A seated surgeon looks into a stereo viewer. This is its outer shell, open at the top, round the optics.
- Datum: x toward the surgeon, y sideways from the middle, z up from the floor.
- Inside hangs an optics plate, x 110 to 348, y ±265, z 1,284 to 1,290. Two posts end at z = 1,080.5, at x = 195, y = ±95, with M5 threads.
- Two eyepieces of 23 mm barrel point at the surgeon at y = ±31, z = 1,175. They must not touch the shell.
- A boom 80 mm wide enters from behind at z = 1,290 to 1,340.
- A lid closes the top from z = 1,345.5.
- The face needs a recess at least 200 mm wide and 90 deep, with a presence sensor's lead through its right cheek.
- Fire-retardant, wiped daily; 40 a year.

A deep shell about 760 mm wide, at 40 a year, calls for thermoforming: one tool, one sheet of flame-retardant ABS (V-0). About 0.7 m² of skin is stretched from an opening of 0.28 m², 2.5 times as much, so the sheet starts 6 mm thick to leave a wall of about 2.5 mm. The shape must then draw off the tool. Flat facets lean inward from z = 1,290 down to the floor at 1,078, and the band above leans by 2.3°. The recess's walls follow the same rule, so it needs no loose tool parts.

The recess is 228 mm wide and 105 deep at z = 1,290, and widens downward. The bottom edge is rounded by 8 mm.

Openings are cut afterwards. The eyepieces get 25 mm holes, 1 mm clear all round. An 84 mm notch, open at the rim, lets the shell rise past the boom from below. Four 5.5 mm holes in the floor take the posts' screws, and a 5 mm hole the sensor's lead.

On the two rear posts alone, the shell would sink onto the eyepieces: its 18 N act 77 mm in front of them, and these 1.4 N·m tilt the floor round the posts' 20 mm ends by at least 0.0065 rad, which is 1.2 mm at the eyepieces, 182 mm in front, where only 1 mm is clear. So the floor also has holes for a second pair at x = 335, y = ±95, and the optics plate's designer is asked for two more such posts there, with a 5.5 mm hole in the plate for each one's upper screw. The weight then hangs between the pairs: 18 × 77 / 140 = 10 N on the front one, 8 N on the rear. Reckoned as a plate of 210 × 360 × 2.5 mm that is only hinged at its edges, with a modulus of 2,300 MPa, the floor gives by about 0.5 mm under these loads, so the eyepieces stay clear.

The part in CadQuery (millimetres):

```python
"""Viewer shell."""

import math
import cadquery as cq

FORMED = 2.5
VIEWER_REAR, VIEWER_TIP, VIEWER_FRONT, VIEWER_HALF = 60, 400, 490, 378
VIEWER_NOOK, VIEWER_NOOK_HALF = 385, 114
VIEWER_FLOOR, VIEWER_SHOULDER, VIEWER_RIM = 1078, 1290, 1345
VIEWER_EYES = (31, 1175)
CLEAR = {5: 5.5}


def outline(corners, z=0):
    """A wire through corners (x, y, radius), counter-clockwise."""
    face = cq.Face.makeFromWires(cq.Wire.makePolygon([cq.Vector(x, y, z) for x, y, _ in corners], close=True))
    for x, y, r in corners:
        corner = min(face.Vertices(), key=lambda v: (v.Center() - cq.Vector(x, y, z)).Length)
        face = face.fillet2D(r, [corner])
    return face.outerWire()


def inset(corners, by, edges=None):
    """The corners of the outline that runs this much inside; edges moves each edge by a further amount, and leaves the radii."""
    pts, out = [cq.Vector(x, y, 0) for x, y, _ in corners], []
    moves = [by + more for more in edges or [0] * len(pts)]
    for i, (_, _, r) in enumerate(corners):
        a, b, c = pts[i - 1], pts[i], pts[(i + 1) % len(pts)]
        u, v = (b - a).normalized(), (c - b).normalized()
        turn = u.cross(v).z
        p = b + (v * moves[i - 1] - u * moves[i]) * (1 / turn)
        out.append((p.x, p.y, max(r - math.copysign(1, turn) * by, 0.5)))
    return out


BOOM_WIDE = 80
VIEWER_PLAN = [
    (VIEWER_REAR, -VIEWER_HALF, 30),
    (VIEWER_TIP, -VIEWER_HALF, 30),
    (VIEWER_FRONT, -VIEWER_NOOK_HALF, 14),
    (VIEWER_NOOK, -VIEWER_NOOK_HALF, 14),
    (VIEWER_NOOK, VIEWER_NOOK_HALF, 14),
    (VIEWER_FRONT, VIEWER_NOOK_HALF, 14),
    (VIEWER_TIP, VIEWER_HALF, 30),
    (VIEWER_REAR, VIEWER_HALF, 30),
]
VIEWER_TAPER = [198, 22, 12, 15, 12, 22, 198, 100]  # how far each side has drawn in at the floor
VIEWER_DEEP, BAND_LEAN = VIEWER_SHOULDER - VIEWER_FLOOR, 0.04


def viewer_shape(wall, below):
    """Flat facets from the floor up to a nearly upright band."""
    slopes = [move / VIEWER_DEEP for move in VIEWER_TAPER]
    inward = [wall * (math.hypot(1, k) - 1) for k in slopes]
    high = VIEWER_RIM + below - VIEWER_SHOULDER
    floor = inset(VIEWER_PLAN, wall, [more + k * (VIEWER_DEEP - wall) for k, more in zip(slopes, inward)])
    under = inset(VIEWER_PLAN, wall, [more + k * 4 for k, more in zip(slopes, inward)])
    knee = inset(VIEWER_PLAN, wall)
    rim = inset(VIEWER_PLAN, wall - BAND_LEAN * high)
    block = cq.Solid.makeLoft(
        [
            outline(floor, VIEWER_FLOOR + wall),
            outline(under, VIEWER_SHOULDER - 4),
            outline(knee, VIEWER_SHOULDER + 0.4 * wall),
            outline(rim, VIEWER_RIM + below),
        ],
        True,
    )
    return cq.Workplane(obj=block).faces("<Z").edges().fillet(8 - wall)


SHELL_POSTS = [(x, y) for x in (195, 335) for y in (-95, 95)]  # a pair on each side of the centre of mass, so that the shell doesn't tilt onto the eyepieces
HEAD_SENSOR_X, HEAD_SENSOR_Z = 430, 1235
NOOK_SLOPE, CHEEK_SLOPE = VIEWER_TAPER[3] / VIEWER_DEEP, VIEWER_TAPER[4] / VIEWER_DEEP
EYEPIECE_BARREL = 23

# On the back wall of the nook for the surgeon's face, z out of it
on_nook = cq.Plane(
    origin=(VIEWER_NOOK - NOOK_SLOPE * (VIEWER_SHOULDER - VIEWER_EYES[1]), 0, VIEWER_EYES[1]),
    xDir=(0, 1, 0),
    normal=(1, 0, -NOOK_SLOPE),
)
# on the nook's right cheek
head_sensor_at = cq.Plane(
    origin=(HEAD_SENSOR_X, VIEWER_NOOK_HALF + CHEEK_SLOPE * (VIEWER_SHOULDER - HEAD_SENSOR_Z), HEAD_SENSOR_Z),
    xDir=(1, 0, 0),
    normal=(0, -1, -CHEEK_SLOPE),
)

eyepiece_holes = (
    cq.Workplane(on_nook)
    .workplane(offset=0.5)
    .pushPoints([(-VIEWER_EYES[0], 0), (VIEWER_EYES[0], 0)])
    .circle((EYEPIECE_BARREL + 2) / 2)
    .extrude(-(FORMED + 1))
)
sensor_hole = cq.Workplane(head_sensor_at).workplane(offset=0.5).circle(5 / 2).extrude(-(FORMED + 1))
post_holes = (
    cq.Workplane("XY", origin=(0, 0, VIEWER_FLOOR - 0.5))
    .pushPoints(SHELL_POSTS)
    .circle(CLEAR[5] / 2)
    .extrude(FORMED + 1)
)
boom_notch = (
    cq.Workplane("XY", origin=(VIEWER_REAR + 2, 0, VIEWER_SHOULDER - 2))
    .rect(28, BOOM_WIDE + 4)
    .extrude(VIEWER_RIM + 1 - (VIEWER_SHOULDER - 2))
)

# A thermoformed skin: its outside less its room
viewer = (
    viewer_shape(0, 0)
    .cut(viewer_shape(FORMED, 1))
    .cut(boom_notch)
    .cut(eyepiece_holes)
    .cut(sensor_hole)
    .cut(post_holes)
)

result = viewer
```
